When a robot arm is serviced, the fitter steps onto the front of its carriage. The painted steel there needs a cover that can take boots and be replaced.

- The carriage is flat and solid under the whole area.
- Four M6 threads, 400 mm apart across the carriage and 175 mm apart along it.
- From the front pair of threads the carriage's edge is 105 mm away. Behind the rear pair the arm's base begins after 158 mm.
- Load: one person with tools, 150 kg, on one heel.
- Wood dust and damp; no upkeep.
- Nothing may stick up far enough to trip on.
- 500 a year.

The carriage supports the plate everywhere, so it only has to resist wear and weather and give boots a grip. Aluminium 5052 stands damp without paint, and paint would wear off under boots. Laser cutting makes outline and holes in one step.

The plate is 430 × 205 mm and 5 mm thick, with ribs 1.5 mm high on top, and weighs about 1.2 kg. The holes lie 15 mm in from both edges. The corners have a 25 mm radius, so no sharp point faces a shin, and 7.6 mm of metal is still left round each hole. The holes are 6.6 mm for button-head screws, whose heads rise only 3.3 mm.

Smooth aluminium is slippery under wet sawdust: from a plain sheet a fitter could fall off the carriage, whose top is 400 mm above the floor. The plate is therefore cut from chequered aluminium, 5 mm thick without its ribs, and laid with the ribs up. Their rows slope left and right in turn, so a boot meets ribs whichever way it slides. A screw head would tilt on a rib, so the ribs are milled off 16 mm wide round each hole. The heads then stand 1.8 mm above the ribs.

CAD program (CadQuery, mm):

```python
"""Tread plate, where it lies on the carriage: x runs across, the front is toward -y, and the underside is at z = 400.

The origin is on the floor, under the axis on which the arm's base turns the arm.
"""

import cadquery as cq

CLEARANCE = {6: 6.6}
DECK_TOP = 400
TREAD = (-290, 140, -675, -470)
TREAD_THREADS = [(u, v) for u in (TREAD[0] + 15, TREAD[1] - 15) for v in (TREAD[2] + 15, TREAD[3] - 15)]
THICKNESS = 5
RIB = 1.5  # height of the chequered sheet's ribs
RIB_SEAT = 16  # across the flat that is milled round each hole, for the screw's head

width, length = TREAD[1] - TREAD[0], TREAD[3] - TREAD[2]
middle = ((TREAD[0] + TREAD[1]) / 2, (TREAD[2] + TREAD[3]) / 2)
top = DECK_TOP + THICKNESS


def ribs():
    """Outlines of the sheet's ribs, whose rows slope left and right in turn. Where they fall on the plate is free."""
    outlines = []
    for row, v in enumerate(range(TREAD[2] + 3, TREAD[3] + 10, 15)):
        slope = -1 if row % 2 else 1
        for u in range(TREAD[0] + 3 + 15 * (row % 2), TREAD[1] + 10, 30):
            outlines.append([(u - 10, v - 10 * slope), (u + 2, v - 2 * slope), (u + 10, v + 10 * slope), (u - 2, v + 2 * slope)])
    return outlines


# the sheet, before the outline is cut
sheet = cq.Workplane("XY", origin=(0, 0, DECK_TOP)).center(*middle).rect(width + 40, length + 40).extrude(THICKNESS)

pattern = cq.Workplane("XY", origin=(0, 0, top - 1))
for rib in ribs():
    pattern = pattern.polyline(rib).close()
pattern = pattern.extrude(RIB + 1)

outline = (
    cq.Workplane("XY", origin=(0, 0, DECK_TOP - 1))
    .center(*middle)
    .rect(width, length)
    .extrude(THICKNESS + RIB + 2)
    .edges("|Z")
    .fillet(25)
)

seats = cq.Workplane("XY", origin=(0, 0, top)).pushPoints(TREAD_THREADS).circle(RIB_SEAT / 2).extrude(RIB + 1)
holes = cq.Workplane("XY", origin=(0, 0, DECK_TOP)).pushPoints(TREAD_THREADS).circle(CLEARANCE[6] / 2).extrude(THICKNESS)

result = sheet.union(pattern).intersect(outline).cut(seats).cut(holes).clean()
```
